Customers open this lid to change a motor's encoder, and close it again themselves.

- It closes the rear end of a cast cap: an 82.6 mm square whose corners are hollowed to radius 7.7, leaving flats 52.6 wide.
- The opening under it is a cross, 76 mm over arms 45 wide.
- Four M3 threads, 8 mm deep, lie 36.3 mm from the centre at 45°, 135°, 225° and 315°. Button-head screws are 10 mm long.
- A rubber gasket of the same outline lies between, 1 mm free and 0.8 mm when squeezed.
- The joint must keep out dust and water jets (IP65).
- The motor runs on 240 V, so the lid must be earthed to the cap. Its screws are the only metal that touches both.
- The edge should be flush with the cap, and the lid must lift straight off once its screws are out.
- With its gasket and screw heads it may add up to 7 mm of length.
- Yearly need: 3,000.

A flat plate does the whole job. With no rim or spigot, nothing grips it once the screws are out. I cut it by laser from 5052-H32 sheet and paint it; at 3,000 a year a blanking tool would not earn its cost. The paint must stay off a 7 mm circle round each hole on the outside: the rubber insulates the lid, and only bare metal under the 5.7 mm screw heads earths it.

The outline repeats the cap's end, so the edges are flush and the gasket is covered over its full 3.3 mm land at the flats. The screws are 51 mm apart, and between them only the plate's stiffness presses on the rubber. I therefore make it 3 mm thick. Whether the squeeze midway is enough for IP65 must be tested.

The four holes are 3.4 mm, which lets the plate shift a little to line up. Through 3 mm of plate and 0.8 mm of gasket, a 10 mm screw reaches 6.2 mm into the cap, about twice its diameter.

The part in OpenSCAD (millimetres):

```openscad
// Cover. A flat plate: nothing but its screws holds it.

$fn = 96;
eps = 0.01;

M3_HOLE = 3.4;
BODY = 84;
FLAT = 54;
HOLLOW_R = 7;
CORNER_R = 0.5;
COVER_T = 3;
COVER_INSET = 0.7;  // flush with the cap's drafted end
COVER_SCREW_R = 36.3;

// The square with hollowed corners; a negative grow draws it in all round.
module body_outline(grow = 0, corner = CORNER_R) {
    r = corner + abs(grow);
    offset(r = r) offset(delta = -r)
        difference() {
            square(BODY + 2 * grow, center = true);
            for (x = [-1, 1], y = [-1, 1])
                translate([x, y] * (FLAT + BODY) / 2)
                    offset(r = HOLLOW_R - grow)
                        square(BODY - 2 * HOLLOW_R, center = true);
        }
}

module cover_screws() {
    for (angle = [45 : 90 : 315])
        rotate(angle) translate([COVER_SCREW_R, 0]) children();
}

module cover() {
    difference() {
        linear_extrude(COVER_T) body_outline(-COVER_INSET);
        cover_screws()
            translate([0, 0, -eps]) cylinder(d = M3_HOLE, h = COVER_T + 2 * eps);
    }
}

cover();
```
